At the tip of a robot's wrist this housing holds the last reducer by its screws, and passes up to 37 N m of bending and 23 N m of twist to the wrist body. From the body's front face (80 × 100 mm, 22 mm corners, M4 threads at ±28 across and ±37 up), the reducer's Ø68 flange lies flush, with twelve M3 threads on Ø60, the first 15° from the line across, and its Ø50 neck stands out 10 mm; a turning tool flange has a Ø35 hub, sealed by a 35 × 52 × 7 lip seal, and a Ø63 rim that begins 37 mm out. A Ø5 gauge pin laid across to that rim, 32.75 mm from the axis on the robot's far side and level with it, sets zero; coolant splashes here, and 400 are needed a year.

Reducer and seal must share one axis, so both bores are turned in one chucking from 6061: Ø50.04 for the reducer's neck and Ø52 for the lip seal at the front. The nose is Ø68 and 33 mm long, which leaves 4 mm to the turning rim, and 1 mm over the heads of the M3 screws.

Twelve M3 screws run the full length of the nose into the reducer. Their holes on Ø60 leave 2.3 mm of wall to the seal's bore and as much to the outside.

At the root a 9 mm plate is milled to the wrist's 80 × 100 outline. Its four M4 heads are sunk to 4 mm above the joint. In bending, 37 N m over 56 mm and two screws is 330 N each, which is light for M4. A cone joins plate and nose, and the plate bevels towards its corners. A 4 mm deep notch in the front edge takes the gauge pin. It is milled out through the side at its full 5 mm width: a plain round recess would close over the pin, with a mouth only 4.4 mm wide at the Ø68 outside, and a Ø5 pin could not be laid in.

The part in FreeCAD (millimetres):

```python
"""Nose housing. z = 0 lies on the wrist body's front face and z points out to the tool; x runs across to the far side, and y up."""

import math
import FreeCAD as App
import Part
from FreeCAD import Vector

LEAD = 0.5  # lead-in of seats and spigots
PLAY = 0.04
ZERO_NOTCH, NOTCH_L = 5, 8  # width and depth of a notch for the gauge pin that sets zero; this part's is half as deep
WRIST_H, WRIST_W, WRIST_CORNER, WRIST_FRONT = 100, 80, 22, 84
NOSE_PLATE, NOSE_D, NOSE_END, NOSE_BLEND = 9, 68, 117, 5
NOSE_SCREWS = [(y, z) for y in (-28, 28) for z in (-37, 37)]
TOOL_D = 63
SEAL = (35, 52, 7)  # DIN 3760 lip seal on the flange's hub
R6_RING, R6_FRONT = (60, 12, 3), 50
CLEARANCE = {3: 3.4, 4: 4.5, 5: 5.5, 6: 6.6}


def polar(radius, angle):
    return radius * math.cos(math.radians(angle)), radius * math.sin(math.radians(angle))


def turned(profile):
    """The half section of a round piece, from points (diameter, z)."""
    points = [Vector(d / 2, 0, z) for d, z in profile]
    return Part.Face(Part.makePolygon(points + points[:1]))


def circle_of(diameter, count):
    """Spots on a bolt circle; they straddle the x axis."""
    return [polar(diameter / 2, 180 / count + 360 * k / count) for k in range(count)]


def holes(z, spots, d, depth):
    """The room that holes take at spots of level z, open upwards."""
    return [Part.makeCylinder(d / 2, depth, Vector(x, y, z - depth)) for x, y in spots]


NOSE_L, NOSE_CORNERS, NOSE_SCREW_SEAT = NOSE_END - WRIST_FRONT, 114, 4
J6_ZERO = ((NOSE_D + TOOL_D) / 4, 0)
NOSE_PROFILE = [(R6_FRONT + 1, 0), (NOSE_CORNERS, 0), (NOSE_CORNERS, 2), (NOSE_CORNERS - 24, NOSE_PLATE), (NOSE_D + 2 * NOSE_BLEND, NOSE_PLATE), (NOSE_D, NOSE_PLATE + NOSE_BLEND), (NOSE_D, NOSE_L - LEAD),
                (NOSE_D - 1, NOSE_L), (SEAL[1] + 0.6, NOSE_L), (SEAL[1], NOSE_L - 0.8), (SEAL[1], NOSE_L - SEAL[2] - LEAD), (R6_FRONT + PLAY, NOSE_L - SEAL[2] - LEAD), (R6_FRONT + PLAY, LEAD)]
NOSE_HOLES = {"recesses": holes(NOSE_PLATE, NOSE_SCREWS, 8, NOSE_PLATE - NOSE_SCREW_SEAT),
              "corner screws": holes(NOSE_SCREW_SEAT, NOSE_SCREWS, CLEARANCE[4], NOSE_SCREW_SEAT),
              "ring screws": holes(NOSE_L, circle_of(*R6_RING[:2]), CLEARANCE[R6_RING[2]], NOSE_L)}

nose = turned(NOSE_PROFILE).revolve(Vector(0, 0, 0), Vector(0, 0, 1), 360)
outline = Part.makeBox(WRIST_W, WRIST_H, NOSE_L, Vector(-WRIST_W / 2, -WRIST_H / 2, 0))
upright = [e for e in outline.Edges if e.BoundBox.ZLength > NOSE_L / 2]
nose = nose.common(outline.makeFillet(WRIST_CORNER, upright))

# notch for the gauge pin, open through the side at full width
x, r = J6_ZERO[0], ZERO_NOTCH / 2
a, b = Vector(x, -r, NOSE_L), Vector(x, r, NOSE_L)
c, d = Vector(x + ZERO_NOTCH, r, NOSE_L), Vector(x + ZERO_NOTCH, -r, NOSE_L)
notch = Part.Wire([Part.Arc(a, Vector(x - r, 0, NOSE_L), b).toShape(),
                   Part.LineSegment(b, c).toShape(),
                   Part.LineSegment(c, d).toShape(),
                   Part.LineSegment(d, a).toShape()])
nose = nose.cut(Part.Face(notch).extrude(Vector(0, 0, -NOTCH_L / 2)))

for row in NOSE_HOLES.values():
    nose = nose.cut(row)

result = nose
Part.show(result)
```
